Trolleys and pallets scrape the corners of a warehouse robot. Design the rim piece that wraps its front left corner, beside the deck. Datum: robot's middle and floor, x to the left, y to the rear.

- Deck edge at x 438 and y -655, corner radius 62, top at 320. Nothing may stand above that.
- A steel plate under the deck, its edge 1.5 inside the deck's, has its underside at 302.5, with M5 threads at (264, -636), (326, -640), (420, -440) and (423, -548).
- Straight rim strips beside it end in tips at x 250.5 and y -422.5. They reach out to x 440 and y -660, from 284 up to 319.
- A corner shield below, outside at x 435 and y -655, ends at 299.5. Its top edge must be hidden. Sensor housings stand 12 out from it.
- Stay within x 490 and y -710.
- 800 a year, replaceable from below.

The shape curves round a corner, has to be hollow and needs a fixing flange, so I mould it in PC-ABS, which is tough enough for knocks. 800 a year can carry a mould.

The band reaches x 460 and y -675 with an 82 mm corner, so it stands 20 beyond the strips at the side and 15 at the front and meets a trolley first. It runs from 284 to 318, just under the deck, with a 12 mm bevel on top that sheds scrapes. Its skirt hangs 15.5 over the shield's top edge and leaves room behind for the sensor housings.

A 3 mm flange under the steel plate reaches 29 in from the deck's edge, with four oversize holes for M5 screws from below. The outer wall is also 3 mm. Four webs, 2 thick at the root and 1.5 at the lower edge, brace the hollow and are thinner than the wall to limit sink marks. Faces have draft, and inside corners are rounded by 1.5 where walls meet. Both ends stop 1 to 2 mm short of the strips' tips and slope out from there to the band's face.

The model, in CadQuery:

```python
"""Scanner bumper."""

import math
import cadquery as cq

CLEAR = {3: 3.4, 4: 4.5, 5: 5.5, 6: 6.6, 8: 9, 10: 11}
DECK_Z, DECK_T, TOP_T = 320, 9.53, 7.94
TOP_Z = DECK_Z - DECK_T - TOP_T  # underside of the chassis' top plate
DECK_X, DECK_Y, DECK_R = 438, 655, 62
WAIST_X, WAIST_Y = 410, 630  # the deck's edge behind the rim strips
RIM_X, RIM_Y, RIM_R = 460, 675, 82
RIM_Z, RIM_EDGE_Z, RIM_TOP_Z, RIM_BEVEL = 284, 309, 318, 12
STRIP_W = 30
END_STRIP = 251
SIDE_STRIP = 423
SEAM = 0.5
BUMPER_SCREWS = [(264, 636), (326, 640), (420, 440), (423, 548)]
WALL, DRAFT = 3, 1  # the draft is in degrees; the outer wall leans by 1.5 times as much
ROOT_R = WALL / 2
RIB_ROOT_R = WALL / 4
SHUT_OFF = 3  # the least lean of an edge where a mould's halves shut on each other
SHIELD_TOP_Z = TOP_Z - WALL


def rect(x0, x1, y0, y1):
    return [(x0, y0), (x1, y0), (x1, y1), (x0, y1)]


def oblong(w, h, x=0, y=0):
    return rect(x - w / 2, x + w / 2, y - h / 2, y + h / 2)


def inset(corners, by):
    """An anticlockwise outline moved inward."""
    moved = []
    for before, (x, y, *r), after in zip(corners[-1:] + corners, corners, corners[1:] + corners[:1]):
        a = cq.Vector(x - before[0], y - before[1]).normalized()
        b = cq.Vector(after[0] - x, after[1] - y).normalized()
        shift = cq.Vector(-a.y - b.y, a.x + b.x) * (by / (1 + a.dot(b)))
        moved.append((x + shift.x, y + shift.y, max(r[0] - math.copysign(1, a.cross(b).z) * by, 0) if r and r[0] else 0))
    return moved


def outline(corners):
    """A sketch through corners (x, y) or (x, y, radius)."""
    points = [c[:2] for c in corners]
    sketch = cq.Sketch().polygon(points + points[:1])
    for x, y, r in (c for c in corners if len(c) > 2 and c[2]):
        sketch = sketch.reset().vertices(cq.selectors.NearestToPointSelector((x, y, 0))).fillet(r)
    return sketch.reset()


def prism(corners, start, end, taper=0):
    """Extrudes a list of corners between two heights; a taper narrows it toward the end."""
    return cq.Workplane("XY", origin=(0, 0, start)).placeSketch(outline(corners)).extrude(end - start, taper=taper)


BUMPER_X, BUMPER_Y = END_STRIP + SEAM, SIDE_STRIP + SEAM  # where it meets the rim strips
BUMPER_PLAN = [(BUMPER_X, BUMPER_Y), (WAIST_X + STRIP_W + 3, BUMPER_Y), (RIM_X, BUMPER_Y + 19), (RIM_X, RIM_Y, RIM_R), (BUMPER_X + 19, RIM_Y), (BUMPER_X, WAIST_Y + STRIP_W)]
BUMPER_SEAT = inset([(0, 0), (DECK_X, 0), (DECK_X, DECK_Y, DECK_R), (0, DECK_Y)], -SEAM - 0.3)


def bumper_band(wall):
    ring = [(0, 0), (RIM_X, 0), (RIM_X, RIM_Y, RIM_R), (0, RIM_Y)]
    bevel = math.degrees(math.atan2(RIM_BEVEL, RIM_TOP_Z - RIM_EDGE_Z))
    return (
        prism(inset(ring, wall), RIM_Z, RIM_EDGE_Z - wall / 2)
        .union(prism(inset(ring, wall), RIM_EDGE_Z - wall / 2, RIM_TOP_Z - wall, taper=bevel))
        .intersect(prism(inset(BUMPER_PLAN, wall + 0.05), RIM_Z, DECK_Z, taper=1.5 * DRAFT))
    )


def bumper_room():
    """The hollow under the band, with four webs across it."""
    room = (
        bumper_band(WALL)
        .cut(prism(inset(BUMPER_SEAT, -WALL), DECK_Z, RIM_Z, taper=DRAFT))
        .intersect(prism(rect(BUMPER_X + 6, RIM_X + 5, BUMPER_Y + 6, RIM_Y + 5), RIM_Z, DECK_Z, taper=DRAFT))
    )
    room = room.edges().filter(lambda e: TOP_Z < e.Center().z < DECK_Z and e.Length() > DECK_R).fillet(ROOT_R)
    for w, h, x, y in ((2.2, 40, 320, RIM_Y - 10), (2.2, 40, 372, RIM_Y - 10), (40, 2.2, RIM_X - 10, 505), (40, 2.2, RIM_X - 10, 585)):
        room = room.cut(prism(oblong(w, h, x, y), DECK_Z, RIM_Z, taper=DRAFT))
        roots = cq.selectors.BoxSelector(
            (x - w / 2 - 0.3, y - h / 2 - 0.3, RIM_Z + 1),
            (x + w / 2 + 0.3, y + h / 2 + 0.3, DECK_Z),
        )
        room = room.edges(roots).fillet(RIB_ROOT_R)
    # the webs end at the shield's top edge, which goes in here
    room = room.union(prism(inset(BUMPER_PLAN, WALL + 0.05), RIM_Z, SHIELD_TOP_Z, taper=1.5 * DRAFT))
    return room.union(prism(inset(BUMPER_SEAT, -1), RIM_Z, SHIELD_TOP_Z, taper=SHUT_OFF))  # and leaves through both ends


def make_bumper():
    """Rear left and front right corner of the rim: a hollow band round the deck, with a flange under the top plate."""
    # the foot of the seat's wall: two straights and the corner between them
    seat_root = cq.selectors.BoxSelector((300, 450, TOP_Z - 0.1), (RIM_X, RIM_Y, TOP_Z + 0.1))
    screws = cq.Workplane("XY", origin=(0, 0, RIM_Z)).pushPoints(BUMPER_SCREWS).circle((CLEAR[5] + 0.5) / 2).extrude(DECK_Z - RIM_Z)
    return (
        bumper_band(0)
        .cut(prism(BUMPER_SEAT, DECK_Z, TOP_Z, taper=DRAFT))
        .edges(seat_root)
        .fillet(ROOT_R)
        .cut(bumper_room())
        .cut(prism(inset(BUMPER_SEAT, 30), RIM_Z, DECK_Z))
        .cut(screws)
    )


def make_scanner_bumper():
    return make_bumper().mirror("XZ")


result = make_scanner_bumper()
```
